- This is the core of a teaching robot's wheel: it takes the torque from a servo horn and passes it to the tyre.
- All sizes are from the wheel's axis.
- Horn, with arms 1.5 mm thick: 7 mm hub, 4 mm high, whose other 2.5 mm stand in the inner flank's 19 mm opening. Two long arms taper from 5.6 mm wide at the hub to 4 mm at round tips centred 16 mm out. Two short arms, 4 mm wide, have tips centred 7 mm out, at right angles to the long ones.
- A spacer, 7 mm across and 1.5 mm thick, lies on the hub. The horn's arms and the spacer together must fit between the two flanks.
- Tyre: a rubber O-ring, 43 mm inside, 3 mm cord, held by its own tension between the flanks.
- Two M2 clamp screws 14.5 mm out, in line with the short arms.
- Torque: 0.196 N m with the wheel held still.
- Quantity: 600 a year, no tooling. Dry rooms.

The horn's arms and the spacer stack to 3 mm and the cord is 3 mm, so the core is a 3 mm sheet. That makes it a laser cut in MDF, with no tooling.

The cut-out repeats the horn's cross, 0.3 mm larger overall. It centres the wheel and lets the arms push directly on the wood, so the clamp screws carry no drive. With the wheel held, each long arm pushes with 196 / (2 x 16) = 6 N. On roughly 4 mm of arm, 1.5 mm thick, that is 1 MPa.

The disc is 45 mm across. This stretches the 43 mm O-ring by 2 mm, or nearly 5 percent, so it grips without glue and a worn one can be pulled off.

Beyond the long arms 4.3 mm of rim remains. The screw holes, 2.2 mm wide, keep 4.2 mm of wood to the short arms.

The part in CadQuery (millimetres):

```python
"""Middle disc."""

import cadquery as cq

SHEET = 3
FIT = 0.3  # of a moulded part in a cut opening
M2_HOLE = 2.2
MIDDLE_DISC_D = 45
CLAMP_PITCH = 29
HORN_HUB_D = 7
HORN_ARMS = ((16, 5.6, 90), (7, 4, 0))  # tip centre, width at the hub, direction
HORN_TIP_D = 4


def wheel_blank(diameter):
    return (
        cq.Workplane("XY")
        .circle(diameter / 2)
        .pushPoints([(-CLAMP_PITCH / 2, 0), (CLAMP_PITCH / 2, 0)])
        .circle(M2_HOLE / 2)
        .extrude(SHEET)
    )


def horn(play=0.0):
    """A cross with two long and two short arms."""
    body = cq.Workplane("XY").circle((HORN_HUB_D + play) / 2).extrude(SHEET)
    for tip, root, direction in HORN_ARMS:
        near, far = (root + play) / 2, (HORN_TIP_D + play) / 2
        arms = (
            cq.Workplane("XY")
            .moveTo(-tip, -far)
            .lineTo(0, -near)
            .lineTo(tip, -far)
            .threePointArc((tip + far, 0), (tip, far))
            .lineTo(0, near)
            .lineTo(-tip, far)
            .threePointArc((-tip - far, 0), (-tip, -far))
            .close()
            .extrude(SHEET)
            .rotate((0, 0, 0), (0, 0, 1), direction)
        )
        body = body.union(arms)
    return body


# centres on the horn, whose arms drive this disc and its tyre, past the screws
result = wheel_blank(MIDDLE_DISC_D).cut(horn(FIT))
```
